To set the trip current of a motor starter's overload relay, a dial must shift the pivot of its latch sideways by about 0.56 mm each way, through a lever that turns on a 2 mm steel pin in the case. Seen from the front and measured from that pin and the lid behind, the latch's 3.2 mm bore is 10 mm right and 41.5 mm up, from 4 to 11 mm forward, and loads the lever with 2.7 N to the right and 3 N upward; the dial's cam has its left side 0.7 mm left of the pin, moves 0.7 mm either way, and can be reached from 47.5 to 54 mm up, around 7.5 mm forward. A 7 mm wide blade on the latch swings to 1.3 mm right of the pin's axis, 4 to 11 mm forward, and the case leaves 8.3 mm in front of the lid at the pin; 50,000 are needed yearly.

The cam moves 0.68 mm at ±75° of dial, and the latch needs a little less. With the cam acting about 50 mm above the pin and the latch 41.5 mm above it, the latch moves 0.68 × 41.5 / 50 = 0.56 mm.

The latch's own load keeps the lever on the cam: (2.7 × 41.5 - 3 × 10) / 50 = 1.6 N. No extra spring is needed.

The lever is a flat plate 2.7 mm thick, lying between lid and latch. From it a 3 mm stub carries the latch, with a 5 mm shoulder to space it and a tapered end to lead it on. The load bends the stub with 4 × 3.7 / 2.65 = 6 MPa. A pad at the top reaches forward to the cam.

The pin is pressed into a 1.95 mm bore, so only the case hole has play. The 6 mm hub is cut back to the pin's axis on the right, where the blade would otherwise strike it. Injection moulding in glass-filled polyamide forms all this in one piece.

The part in build123d (millimetres):

```python
"""Setting lever. Origin: its pivot. The dial's eccentric bears on its pad and so shifts the latch's pivot."""

from build123d import *

DRAFT = 1
CUT = Mode.SUBTRACT
DIAL_X = 30
DIAL_Y = -7.5
BLADE_W = 7
LATCH_PIVOT = (39.5, 52)
SETTING_PIVOT = (29.5, 10.5)
ECCENTRIC_D = 2.4
PIVOT_D = 2


def pm(half, middle=0):
    return middle - half, middle + half


def drafted(outline, span, axis="z", mode=Mode.ADD, draft=DRAFT):
    """Extrudes an outline along an axis from span[0] to span[1], narrowing by the draft."""
    plane, way = {"x": (Plane.YZ, 1), "y": (Plane.XZ, -1), "z": (Plane.XY, 1)}[axis]
    start, end = (way * s for s in span)
    face = outline.faces()[0]
    solid = Solid.extrude_taper(face, (0, 0, abs(end - start)), draft) if draft else Solid.extrude(face, (0, 0, abs(end - start)))
    return add(plane * Pos(0, 0, start) * (solid if end > start else solid.mirror(Plane.XY)), mode=mode)


def block(x, y, z, axis="z", r=0, mode=Mode.ADD, draft=DRAFT):
    """A drafted block between limits; it is widest at the first limit on its axis."""
    span, u, v = {"x": (x, y, z), "y": (y, x, z), "z": (z, x, y)}[axis]
    return prism([(u[0], v[0]), (u[1], v[0]), (u[1], v[1]), (u[0], v[1])], span, axis, r, mode, draft)


def box(x, y, z, axis="z", r=0, mode=Mode.ADD):
    return block(x, y, z, axis, r, mode, draft=0)


def prism(points, span, axis="z", r=0, mode=Mode.ADD, draft=DRAFT):
    anticlockwise = sum(a[0] * b[1] - a[1] * b[0] for a, b in zip(points, points[1:] + points[:1])) > 0
    with BuildSketch() as outline:
        Polygon(*(points if anticlockwise else points[::-1]), align=None)
        if r:
            fillet(outline.vertices(), r)
    return drafted(outline.sketch, span, axis, mode, draft)


def boss(at, d, span, axis="z", mode=Mode.ADD, draft=DRAFT):
    with BuildSketch() as outline:
        with Locations(at):
            Circle(d / 2)
    return drafted(outline.sketch, span, axis, mode, draft)


def bore(at, d, span, axis="z"):
    return boss(at, d, span, axis, CUT, draft=0)


x, z = LATCH_PIVOT[0] - SETTING_PIVOT[0], LATCH_PIVOT[1] - SETTING_PIVOT[1]
pad = DIAL_X - ECCENTRIC_D / 2 - SETTING_PIVOT[0]
with BuildPart() as lever:
    prism([(-2, 0), (2, 0), (3, z - 9), (x + 3, z - 3), (x + 3, z + 3), (pad, z + 10.5), (pad - 2.5, z + 10.5), (pad - 2.5, z), (-2, z - 9)], (-0.3, -3), "y", draft=0)
    boss((0, 0), 6, (-0.3, -8), "y")
    box((0, 3), pm(BLADE_W / 2 + 0.5, DIAL_Y), pm(3), mode=CUT)  # the latch's blade swings here
    boss((x, z), 5, (-3, DIAL_Y + 3.7), "y")
    boss((x, z), 3, (-3, DIAL_Y - 2.5), "y", draft=0)
    boss((x, z), 3, (DIAL_Y - 2.5, DIAL_Y - 3.5), "y", draft=30)  # leads into the latch
    block((pad - 2.5, pad), (-3, DIAL_Y - 2.5), (z + 6, z + 10.5), "y", draft=0.5)
    bore((0, 0), PIVOT_D - 0.05, (0, -8), "y")

result = lever.part
```
